A survey drone needs an upper body, 20,000 a year, that stands on its frame's deck (z = 0, y aft) on 2.9 mm screws at (±53.5, -47), (±53.5, -76), (0, 92) and (0, 118), and meets a nose shell at y = -88 and a roof at z = 113. Two 1.35 kg packs, 167 mm long and 88.4 high, slide in from behind to y = -27.5, with inner faces at x = ±11.6 and a latch pivot at y = 138, z = 44.5; at 3 g each weighs 40 N. Each plugs into a 30 x 10 mm blade connector, held by two M2 screws in the wall ahead of it at x = ±20.6, z = 44.5, whose leads end in an XT60 plug that passes the deck at (±43.5, -37). Inside go a heat sink on M3 screws at (±36, -62 ±16) over an 8 mm computer, cooled by a 40 mm fan that draws from the sides, a 90 x 50 mm flight board above the packs, with leads down to the deck, six 9 mm cameras and three 24 x 11 mm range sensors looking sideways and aft, and rain from the fan's outlet must drain clear of the wiring.

One part has to house electronics ahead of and above two packs that enter from behind. I mould it as a single open-topped shell in PC-ABS, with 2 mm walls and 1 degree of draft: a tower in front, a tray over the packs, and a hollow spine between them that carries the leads down. The spine narrows from 22 mm at the packs' tops to 19 mm at the deck, so it clears both.

Rails 2.4 mm deep under the tray guide the packs' upper edges, and a boss on the spine's tail takes the latch's pivot. Four slides form the wall openings.

The heat sink stands on 8.3 mm posts. Posts of exactly the computer's 8 mm would leave nothing for the thermal adhesive between the two or for tolerance: the computer could meet the floor before the sink met its posts. The extra 0.3 mm takes 0.1 mm of adhesive and leaves 0.2 mm for tolerance. It lifts the sink and the fan too, so I ask the designer of the duct between fan and roof to make it 0.3 mm shorter, which keeps its 0.5 mm gap under the roof. Three slots in each flank, about 1,120 mm² in all, open as much area as the fan's mouth. Rain lands on the tower's floor, where a dam, 12 mm high and 4 mm where leads cross it, keeps it from the wiring, and four 10 x 3 mm drains let it out.

CAD program (CadQuery, mm):

```python
"""Mid body. The frame's deck lies at z = 16 here, so every height is 16 more than in the brief; x and y are the same."""

import math
import cadquery as cq

SIDES = (1, -1)
WALL, DRAFT = 2, 1  # moulded shells
CORNER_R = WALL / 2
CLEAR = {2: 2.4, 2.2: 2.6, 2.5: 2.9, 2.9: 3.4, 3: 3.4}
PILOT = {2.2: 1.75, 2.9: 2.3}
SPLIT_Y = -88
BULKHEAD_Y = -28.5
HIP_Y = 112
TAIL_Y = 150
BODY_X = 63
TAIL_X = 37
BODY_R = 7
DECK_Z = 16
BAY_Z = 105
EAVES_Z = 129
SPINE_X, SPINE_Y, TAIL_SLIDE_Y = 11.4, 131, 129.5
VENT_W = 3
GILL_Y, GILL_Z, GILL_PANEL, GILL_PITCH = -50, 64, (28, 68), 7
NOSE_SCREW = (39, 52)
NOSE_BOSS_Y = -100
SEAM = 0.4
DECK_PANEL = (104, 19)
DECK_PANEL_Y = 30
ROOF_SCREWS = [(49, -96), (53, -10), (53, 70), (36, 134)]
FLOOR_SCREWS = [(53.5, -47), (53.5, -76), (-53.5, -47), (-53.5, -76), (0, 92), (0, 118)]
SPINE_HOLE_Y = 58
HARNESS_Y = -36
PACK_HOLE, PACK_HOLE_AT = (17, 8.8), (43.5, -37)  # an XT60 plug drops through floor and deck on each side, and is plugged in from the belly
DAM_Y, DAM_H, DAM_SILL, DRAINS, DRAIN = (-40.7, -39.3), 12, 4, (-47, -77), (10, 3)
EYE_D = 9
RANGER = (24, 11)
SIDE_EYES, SIDE_RANGER_Y, DECK_SENSOR_Z, TAIL_EYE_X = [(-76, 112), (98, 117)], 48, 117, 25
FLIGHT_AT = (0, 3, 112)
FLIGHT_HOLES = (40, 20)
COMPUTER, SINK_Y = (60, 42, 8), -62
SINK_RISE = COMPUTER[2] + 0.3  # room for the thermal adhesive and for tolerance
SINK_SCREW = (36, 16)
SINK_INSERT = (4, 6)
PACK_LID = 2
PACK_X = 11.6
PACK_Z = (DECK_Z + BAY_Z) / 2
PLUG = (30, 10)
PLUG_RISE = 9
PLUG_SCREW = 19
RAIL_H, RAIL_Y, RAIL_MOUTH, RAIL_FLARE, RAIL_FENCE = 2.4, (-22, 105), 126.5, 6, (37, 46)  # each rail opens into a funnel
LATCH_Y = 138.1
LATCH_WASHER = 0.8
STOP_R = (7.4, 9.6)
STOP_HALF = 30
STOP_POCKET = 3
PLUNGER = (5, 6)
DETENT_R = 10
PAD_T = 1.6

LEVEL = cq.Plane.named("XY")
FRONT = cq.Plane.named("XZ")  # u = x, v = z, toward the nose
ALONG = cq.Plane.named("YZ")  # u = y, v = z, along +x


def tan(degrees):
    return math.tan(math.radians(degrees))


def polar(radius, degrees):
    return radius * math.cos(math.radians(degrees)), radius * math.sin(math.radians(degrees))


def four(x, y, about=(0, 0)):
    return [(about[0] + i * x, about[1] + j * y) for i in SIDES for j in SIDES]


def paired(points):
    """Each point and its mirror image across x = 0."""
    return [(side * p[0], *p[1:]) for p in points for side in SIDES]


def mirrored(half):
    """The corners of an outline from those on its +x side."""
    return [*half, *[(-c[0], *c[1:]) for c in reversed(half)]]


def rect(x0, y0, x1, y1, radius=0):
    return [(x0, y0, radius), (x1, y0, radius), (x1, y1, radius), (x0, y1, radius)]


def centred(width, height, radius=0, at=(0, 0)):
    return rect(at[0] - width / 2, at[1] - height / 2, at[0] + width / 2, at[1] + height / 2, radius)


def turning(corners):
    """For each corner, counter-clockwise: its place, its radius and the directions into it and out of it."""
    if sum(a[0] * b[1] - a[1] * b[0] for a, b in zip(corners, [*corners[1:], corners[0]])) < 0:
        corners = corners[::-1]
    points = [cq.Vector(c[0], c[1], 0) for c in corners]
    return [(p, c[2] if len(c) > 2 else 0, (p - points[k - 1]).normalized(), (points[(k + 1) % len(points)] - p).normalized())
            for k, (p, c) in enumerate(zip(points, corners))]


def inset(corners, by):
    """The same outline, moved inward."""
    moved = []
    for p, radius, a, b in turning(corners):
        q = p + (cq.Vector(-a.y, a.x, 0) + cq.Vector(-b.y, b.x, 0)) * (by / (1 + a.dot(b)))
        moved.append((q.x, q.y, max(radius - math.copysign(1, a.cross(b).z) * by, 1) if radius else 0))
    return moved


def outline(corners, plane=LEVEL):
    """A closed wire through corners (u, v) or (u, v, radius)."""
    path = cq.Workplane(plane)
    for k, (p, radius, a, b) in enumerate(turning(corners)):
        half = math.acos(max(-1, min(1, a.dot(b)))) / 2
        reach = radius * math.tan(half)
        start = p - a * reach
        path = path.lineTo(start.x, start.y) if k else path.moveTo(start.x, start.y)
        if radius:
            middle = p + (b - a).normalized() * (radius * (1 / math.cos(half) - 1))
            end = p + b * reach
            path = path.threePointArc((middle.x, middle.y), (end.x, end.y))
    return path.close()


def toward(plane, start, end):
    """The plane moved along its normal to start, and facing end."""
    return cq.Plane(plane.origin + plane.zDir * start, plane.xDir, plane.zDir * math.copysign(1, end - start))


def drafted(corners, start, end, angle=0, plane=LEVEL):
    """An outline extruded from start to end along the plane's normal, narrowing by the draft angle."""
    base, length = toward(plane, start, end), abs(end - start)
    corners = [(c[0], math.copysign(1, end - start) * c[1], *c[2:]) for c in corners]
    if not angle:
        return outline(corners, base).extrude(length)
    if any(len(c) > 2 and c[2] for c in corners):
        return outline(corners, base).extrude(length, taper=angle)
    # sharp corners stay sharp, inside ones too
    near = [base.toWorldCoords((x, y, 0)) for x, y, _ in inset(corners, 0)]
    far = [base.toWorldCoords((x, y, length)) for x, y, _ in inset(corners, length * tan(angle))]
    walls = [[near[k - 1], near[k], far[k], far[k - 1]] for k in range(len(near))]
    faces = [cq.Face.makeFromWires(cq.Wire.makePolygon(ring, close=True)) for ring in [near, far, *walls]]
    return cq.Workplane(obj=cq.Solid.makeSolid(cq.Shell.makeShell(faces)))


def post(diameter, start, end, angle=0, plane=LEVEL):
    """A round boss or core pin from start to end, narrowing by the draft angle."""
    base, length = toward(plane, start, end), abs(end - start)
    if angle:
        return cq.Workplane(obj=cq.Solid.makeCone(diameter / 2, diameter / 2 - length * tan(angle), length, base.origin, base.zDir))
    return cq.Workplane(obj=cq.Solid.makeCylinder(diameter / 2, length, base.origin, base.zDir))


def copies(piece, points):
    return cq.Workplane("XY").pushPoints(points).eachpoint(lambda place: piece.val().moved(place))


def countersunk(size, depth):
    """A clearance hole down from z = 0 for an ISO 10642 screw."""
    head, bore = 1.12 * size, CLEAR[size] / 2
    points = [(0, 1), (head, 1), (head, 0), (bore, bore - head), (bore, -depth), (0, -depth)]
    return cq.Workplane("XZ").polyline(points).close().revolve(360, (0, 0, 0), (0, 1, 0))


TRAY_PLAN = mirrored([(BODY_X, SPLIT_Y), (BODY_X, HIP_Y, BODY_R), (TAIL_X, TAIL_Y, BODY_R)])
TOWER_PLAN = mirrored([(BODY_X, SPLIT_Y), (BODY_X, BULKHEAD_Y, 5)])
SPINE_PLAN = rect(-SPINE_X, BULKHEAD_Y - 20, SPINE_X, SPINE_Y, 5)


def on_wall(x, y, z, normal):
    """A place on the leaning wall of the upper body, below the point (x, y) of its eaves; its x lies level."""
    out = cq.Vector(normal[0], normal[1], 0)
    return cq.Plane(cq.Vector(x, y, z) - out * ((EAVES_Z - z) * tan(DRAFT)), cq.Vector(-out.y, out.x, 0), out - cq.Vector(0, 0, tan(DRAFT)))


def square_to(place):
    """The upright plane through a place on a wall, in which a slide forms its openings."""
    return cq.Plane(place.origin, place.xDir, cq.Vector(place.zDir.x, place.zDir.y, 0))


WALL_EYES = [*[on_wall(side * BODY_X, y, z, (side, 0)) for side in SIDES for y, z in SIDE_EYES],
             *[on_wall(side * TAIL_EYE_X, TAIL_Y, DECK_SENSOR_Z, (0, 1)) for side in SIDES]]
WALL_RANGERS = [*[on_wall(side * BODY_X, SIDE_RANGER_Y, DECK_SENSOR_Z, (side, 0)) for side in SIDES], on_wall(0, TAIL_Y, DECK_SENSOR_Z, (0, 1))]
GILLS = [on_wall(side * BODY_X, GILL_Y, GILL_Z, (side, 0)) for side in SIDES]
BAY_PLUGS = [on_wall(side * (PACK_X + PLUG_RISE), BULKHEAD_Y, PACK_Z, (0, 1)) for side in SIDES]
SINK_POSTS = four(*SINK_SCREW, (0, SINK_Y))
FLIGHT_POSTS = four(*FLIGHT_HOLES, FLIGHT_AT)
HARNESS_HOLE = centred(22, 6, 2.8, (0, HARNESS_Y))
PACK_HOLES = [centred(*PACK_HOLE, 1, place) for place in paired([PACK_HOLE_AT])]
SPINE_HOLE = centred(11, 40, 3, (0, SPINE_HOLE_Y))


def rail(side, mouth, fence):
    """The outer battery rail. A fence runs outward from its funnel, so that a pack which misses goes no further."""
    x, (start, bend) = PACK_X + PACK_LID + 0.3, RAIL_Y
    corners = [(x, start), (x, bend), (x + RAIL_FLARE, mouth + 2), (fence, mouth + 2), (fence, mouth), (x + RAIL_FLARE + 1.6, mouth), (x + 2, bend - 0.3), (x + 2, start)]
    return [(side * u, v) for u, v in corners]


def upper_body(wall=0):
    """Rear deck, nose tower and the spine between the batteries; with a wall, the room inside them."""
    return [drafted(inset(plan, wall), EAVES_Z, floor + wall, DRAFT) for plan, floor in ((TRAY_PLAN, BAY_Z), (TOWER_PLAN, DECK_Z), (SPINE_PLAN, DECK_Z))]


def bay_corners():
    """Deck, spine and bulkhead, filleted where they meet round the batteries."""
    tray, _, spine = upper_body()
    bays = tray.union(spine).union(drafted(rect(5 - BODY_X, SPLIT_Y + 5, BODY_X - 5, BULKHEAD_Y), EAVES_Z, DECK_Z, DRAFT))
    bulkhead = cq.selectors.BoxSelector((-40, BULKHEAD_Y - 3, DECK_Z + 1), (40, BULKHEAD_Y + 0.5, BAY_Z + 1))
    deck = cq.selectors.BoxSelector((-40, BULKHEAD_Y + 0.5, BAY_Z - 1), (40, SPINE_Y + 4, BAY_Z + 1))
    return bays.edges(bulkhead + deck).fillet(CORNER_R)


def body_room():
    """The room in the upper body, with its corners filleted."""
    _, tower, spine = upper_body(WALL)
    tray = drafted(inset(mirrored([(BODY_X, BULKHEAD_Y - 20), *TRAY_PLAN[1:3]]), WALL), EAVES_Z, BAY_Z + WALL, DRAFT)

    def low_or_front(edge):
        centre = edge.Center()
        return centre.z < DECK_Z + WALL + 1 or (centre.y < SPLIT_Y + 5 and centre.z < EAVES_Z - 1)

    return [tray.edges("<Z").fillet(CORNER_R), tower.edges().filter(low_or_front).fillet(CORNER_R), spine.edges("<Z").fillet(CORNER_R)]


REAR = cq.Plane((0, 0, PACK_Z), (-1, 0, 0), (0, 1, 0))
LATCH_FACE = LATCH_WASHER + PAD_T
PLUNGER_SEAT = cq.Plane((0, LATCH_Y + LATCH_FACE - 0.2, PACK_Z - DETENT_R), (-1, 0, 0), (0, 1, 0))
STOP_INNER, STOP_OUTER = ([polar(r, 90 + k * STOP_HALF) for k in ks] for r, ks in zip(STOP_R, ((1, -1), (-1, 0, 1))))


def dam_plan():
    (front, back), (x, y), (length, width) = DAM_Y, PACK_HOLE_AT, PACK_HOLE
    thick, x0, x1, y0 = back - front, x - length / 2 - 0.2, x + length / 2 + 0.2, y - width / 2 - 0.1
    return mirrored([(x0 - thick, front), (x0 - thick, y0 - thick), (x1 + thick, y0 - thick), (x1 + thick, front), (BODY_X - 3, front),
                     (BODY_X - 3, back), (x1, back), (x1, y0), (x0, y0), (x0, back)])


tray, floor = BAY_Z + WALL, DECK_Z + WALL
nose_screws = paired([(NOSE_SCREW[0], 0, NOSE_SCREW[1])])

body = upper_body()[1].union(bay_corners())
for place in WALL_EYES:
    body = body.union(post(15, -1, 1.2, 20, place))
for place in GILLS:
    body = body.union(drafted(centred(*GILL_PANEL, 6), -1, 1, 20, place))
for side in SIDES:
    body = body.union(drafted(centred(*DECK_PANEL, 3), -1, SEAM, 20, on_wall(side * BODY_X, DECK_PANEL_Y, DECK_SENSOR_Z, (side, 0))))
body = body.union(copies(post(6.6, -SPLIT_Y - 2, -NOSE_BOSS_Y, DRAFT, FRONT), nose_screws))
for x, y in paired(ROOF_SCREWS[:1]):  # lugs for the front of the top cover
    ends = [outline(rect(x - half, EAVES_Z - 3.2 - half, x + half, EAVES_Z), cq.Plane.named("XZ", (0, at, 0))).val()
            for half, at in ((3, SPLIT_Y + 1), (2.7, y - 2.8))]
    body = body.union(cq.Workplane(obj=cq.Solid.makeLoft(ends)))
body = body.union(post(10, SPINE_Y - 2, LATCH_Y, DRAFT, REAR))
body = body.union(drafted([(0, 0), *STOP_OUTER], LATCH_Y, SPINE_Y - 2, -DRAFT, REAR))  # the latch's stop, on its rib
body = body.union(drafted([*STOP_INNER, *STOP_OUTER], LATCH_Y, LATCH_Y + LATCH_FACE + STOP_POCKET - 0.4, DRAFT, REAR))
body = body.union(post(PLUNGER[0] + 2.7, 0, SPINE_Y - 2 - PLUNGER_SEAT.origin.y, -DRAFT, PLUNGER_SEAT))
for room in body_room():
    body = body.cut(room)
tail_draft = (
    cq.Workplane("YZ")
    .polyline([(TAIL_SLIDE_Y, BAY_Z), (TAIL_Y, BAY_Z), (TAIL_Y, BAY_Z + 0.3)])
    .close()
    .extrude(BODY_X, both=True)
)
body = body.cut(tail_draft.cut(drafted(inset(SPINE_PLAN, -CORNER_R), EAVES_Z, DECK_Z)))  # draft under the tail
for side in SIDES:
    body = body.union(drafted(rail(side, RAIL_MOUTH, RAIL_FENCE[1]), BAY_Z, BAY_Z - RAIL_H, DRAFT))
# the dam, which steps round the holes for the packs' plugs, with a sill where the computer's leads cross it
body = body.union(drafted(dam_plan(), floor, floor + DAM_H, DRAFT))
body = body.cut(drafted(rect(-13, DAM_Y[0] - 1, 13, DAM_Y[1] + 1), floor + DAM_H, floor + DAM_SILL, 3))
# bosses
for places, start, end, screw in ((paired(ROOF_SCREWS[1:]), tray, EAVES_Z, 2.2), (FLIGHT_POSTS, tray, FLIGHT_AT[2], 2.2)):
    body = body.union(copies(post(2.2 * screw + 0.8, start, end, DRAFT), places))
    body = body.cut(copies(post(PILOT[screw], end, max(end - 8, start - 0.8)), places))
body = body.union(copies(post(2 * SINK_INSERT[0], floor, floor + SINK_RISE, DRAFT), SINK_POSTS))
body = body.cut(copies(post(SINK_INSERT[0], floor + SINK_RISE, floor + 0.5), SINK_POSTS))
body = body.cut(copies(post(PILOT[2.2], EAVES_Z, EAVES_Z - 5), paired(ROOF_SCREWS[:1])))
body = body.cut(copies(post(PILOT[2.9], -NOSE_BOSS_Y, -NOSE_BOSS_Y - 9, plane=FRONT), nose_screws))
body = body.cut(post(5, LATCH_Y, SPINE_Y - 1.2, plane=REAR))
body = body.cut(post(PLUNGER[0] - 0.04, 0, -PLUNGER[1], plane=PLUNGER_SEAT))
# openings
for side in SIDES:
    for y in DRAINS:
        body = body.cut(drafted(centred(*DRAIN, 0.8, (y, floor + DRAIN[1] / 2)), side * BODY_X, side * (BODY_X - 5), DRAFT, ALONG))
for place in WALL_EYES:
    body = body.cut(post(EYE_D + 0.4, 2, -3, plane=square_to(place)))
for place in WALL_RANGERS:
    body = body.cut(cq.Workplane(toward(square_to(place), 1, -3)).slot2D(RANGER[0] + 0.4, RANGER[1] + 0.4).extrude(4))
for place in GILLS:
    for k in (-1, 0, 1):
        body = body.cut(drafted(centred(VENT_W + 0.5, GILL_PANEL[1] - 14, 1.5, (k * GILL_PITCH, 0)), 2, -3.5, DRAFT, square_to(place)))
for place in BAY_PLUGS:
    body = body.cut(drafted(centred(PLUG[1] + 0.6, PLUG[0] + 0.6, 1), 1, -3, plane=square_to(place)))
    for side in SIDES:
        screw_at = cq.Location(square_to(place)) * cq.Location(cq.Vector(0, side * PLUG_SCREW, side * PLUG_SCREW * tan(DRAFT)))
        body = body.cut(cq.Workplane(obj=countersunk(2, 3).val().moved(screw_at)))
body = body.cut(drafted(rect(-30, 66, 30, EAVES_Z - 8, 6), -SPLIT_Y + 1, -SPLIT_Y - 5, plane=FRONT))
for hole in (HARNESS_HOLE, SPINE_HOLE, *PACK_HOLES):
    body = body.cut(drafted(hole, DECK_Z, DECK_Z + WALL))
body = body.cut(cq.Workplane("XY", origin=(0, 0, DECK_Z)).pushPoints(FLOOR_SCREWS).circle(CLEAR[2.9] / 2).extrude(WALL))

result = body
```
